Between a boat's mast and the satellite receiver's housing we need a joining piece that never has to come apart. Datum is the housing's flat base, on the mast's axis.

The base is 32 mm across and has a peg, 12 mm in diameter and 6 mm long, pointing down. The mast is PVC pipe, 25 mm outside, and its end comes 6 mm below the base. A cable sleeve passes down beside the joint; its near side is 15.5 mm from the axis, so nothing may stick out further there.

The load is a 50 N knock on the housing, about 35 mm above the base. The piece stands in full sun and rain. Number required: 20 each year.

This is a cap with a socket below and a hole on top. It carries little and stands in the sun, so it is printed in ASA, with the socket facing up so that no supports are needed inside.

The outside diameter is 30 mm, which leaves 0.5 mm to the cable sleeve. The socket is 25.3 mm wide, so the pipe has 0.3 mm for glue and the wall is 2.35 mm. It covers 16 mm of pipe, enough to keep the housing upright while the glue sets.

The 6 mm cap fills the space between pipe and housing. Its 12.3 mm hole takes the whole peg, which centres the housing. A 0.6 mm chamfer at the mouth starts the pipe.

The knock bends the wall just under the cap at 50 × 41 / 1,310 mm³ = 1.6 MPa. That is low enough for a print loaded across its layers.

The part in CadQuery (millimetres):

```python
"""Mast collar. Its top face lies at z = 0."""

import cadquery as cq

MAST_D = 25
MAST_PLAY = 0.3
COLLAR_D, COLLAR_L, COLLAR_CAP, COLLAR_PEG = 30, 22, 6, 12

collar = (
    cq.Workplane("XY")
    .circle(COLLAR_D / 2)
    .extrude(-COLLAR_L)
    .faces("<Z")
    .workplane()
    .hole(MAST_D + MAST_PLAY, COLLAR_L - COLLAR_CAP)
    .faces("<Z")
    .edges()
    .chamfer(0.6)
    .faces(">Z")
    .workplane()
    .hole(COLLAR_PEG + MAST_PLAY)  # takes the head's peg
)

result = collar
```
